The rear end of a robot's base needs a lid that also carries its connections. Heights are from the underside of the base's feet, widths from its centre line.

The end face is 116 mm wide and 120 high, and its underside is relieved 3 mm between the feet. The room inside is 98 mm wide, from 10 to 104 mm high. M3 threads wait at height 6.5 on the centre line, and 54 mm either side at heights 6.5, 53 and 107.

The lid must hold:
- three M20 panel sockets, whose plugs are Ø26 and whose nuts measure 26.6 mm over corners
- an M12 air union
- an M4 earth screw that bonds the lid
- a circuit board, 30 x 50 mm, on two standoffs 42 mm apart
- a battery clip, 18 x 32 mm, on two M3 screws 20 mm apart.

Students plug and unplug it daily. We build 100 a year.

Everything here is a hole in a flat lid, so it is laser-cut from 1.5 mm sheet. Stainless 304 stays bare, and the earth screw makes contact without masking any paint. The board's standoffs press into 4.2 mm holes and must be the hardened kind, as plain steel ones do not clinch in stainless.

The lid is 116 x 117 mm and starts 3 mm up, level with the relief under the base. Seven 3.4 mm holes match the threads.

The three sockets stand in a row at height 28, 30 mm apart. That leaves 4 mm between plugs and 3.4 mm between nuts, and the outer nuts still clear the room's walls by over 5 mm. Heavy cables thus leave low down.

Above them, the board takes one side and the battery clip the other, with the earth screw between them on the centre line. The air union sits under the battery.

The part in CadQuery (millimetres):

```python
"""Connector cover."""

import cadquery as cq

BASE_EARTH = (0, 75)
BASE_W = 116
BASE_H = 120
RELIEF = 3
LID_T = 1.5
LID_SCREWS = [(0, 6.5)] + [(x, z) for x in (-54, 54) for z in (6.5, 53, 107)]
SOCKETS = [(-30, 28), (0, 28), (30, 28)]
SOCKET_D = 20
BASE_AIR, BATTERY_AT, BOARD_AT = (36, 54), (32, 84), (-31, 73)
BOARD_HOLES = [(0, -21), (0, 21)]
CLEAR = {2.5: 2.9, 3: 3.4, 4: 4.5, 5: 5.5, 6: 6.6, 8: 9}


def shifted(points, x, y=0):
    return [(u + x, v + y) for u, v in points]


def make_front_cover():
    return (
        cq.Workplane("XY")
        .center(0, (BASE_H + RELIEF) / 2)
        .rect(BASE_W, BASE_H - RELIEF)
        .extrude(LID_T)
        .edges("|Z")
        .fillet(1)
        .faces(">Z")
        .workplane(origin=(0, 0, 0))
        .pushPoints(LID_SCREWS)
        .hole(CLEAR[3])
    )


BATTERY_SCREWS = [(BASE_AIR[0], BASE_AIR[1] + j * 10) for j in (-1, 1)]
BATTERY_SCREWS = [(BATTERY_AT[0], BATTERY_AT[1] + j * 10) for j in (-1, 1)]


def make_connector_cover():
    """The back of the base; z = 0 is its outside"""
    return (
        make_front_cover()
        .faces(">Z")
        .workplane(origin=(0, 0, 0))
        .pushPoints(SOCKETS)
        .hole(SOCKET_D + 0.2)
        .pushPoints([BASE_AIR])
        .hole(12.2)
        .pushPoints(BATTERY_SCREWS)
        .hole(CLEAR[3])
        .pushPoints([BASE_EARTH])
        .hole(CLEAR[4])
        .pushPoints(shifted(BOARD_HOLES, *BOARD_AT))
        .hole(4.2)
    )


result = make_connector_cover()
```
